Ten steel plates hang in a row across the mouth of a slope mower and stop thrown stones; they swing on this rod. From the rod's middle, three 8 mm hangers stand at 0 and at 574 mm to each side, with holes of 16.4 mm. The plates weigh 0.63 kg each, and their curled tops are 17 mm wide inside. The rod must draw out sideways, so that a bent plate can be changed on site. Brush may drag on it with 500 N halfway between two hangers. Wet and dusty; 150 a year.

The hangers' holes allow a 16 mm rod, which leaves the plates 1 mm of play to swing freely even when dirty. Halfway between hangers, 500 N bends it by 500 × 574 / 4 = 72 Nm. Over 402 mm³ that is 178 MPa, which C45 bears and stays straight.

Round bar is sawn to 1,156 mm, so that its ends lie flush with the outer faces of the end hangers. Each end has an M10 thread, 28 mm deep, for a 25 mm flange bolt. The bolt's flange is wider than the hanger's hole and keeps the rod in. With one bolt out, the rod slides sideways through plates and hangers.

Zinc plating keeps off rust, and is thin enough for the holes' play.

CAD program (build123d, mm):

```python
"""Curtain rod."""

from build123d import *

SIDES = RIGHT, LEFT = -1, 1
FORE = (1, 0, 0)
UP = (0, 0, 1)
HEAD_T = 8
CURTAIN_ROD_D = 16
HANGER_Y = 574
CURTAIN_ROD_END, CURTAIN_ROD_TAP = HANGER_Y + HEAD_T / 2, 28
PITCH = {3: 0.5, 4: 0.7, 6: 1, 8: 1.25, 10: 1.5, 12: 1.75, 14: 2, 16: 2, 20: 2.5, 33: 2}


def at(x, y, z, way=UP, x_way=None):
    """A place whose z points along way."""
    return Location(Plane((x, y, z), x_way or (UP if way[0] else FORE), way))


def tapped_hole(thread, depth):
    """Sinks a blind tapped hole along -z at the open places."""
    core = round(thread - PITCH[thread], 1) / 2
    drilled = depth + 2 * PITCH[thread]
    profile = [(0, 0), (thread / 2, 0), (thread / 2, -depth), (core, -depth), (core, -drilled), (0, -drilled - 0.6 * core)]
    add(Solid.revolve(Face(Wire.make_polygon([(r, 0, z) for r, z in profile])), 360, Axis.Z), mode=Mode.SUBTRACT)


with BuildPart() as rod:
    Cylinder(CURTAIN_ROD_D / 2, 2 * CURTAIN_ROD_END)
    with Locations(*[at(0, 0, s * CURTAIN_ROD_END, (0, 0, s)) for s in SIDES]):
        tapped_hole(10, CURTAIN_ROD_TAP)

result = rod.part
```
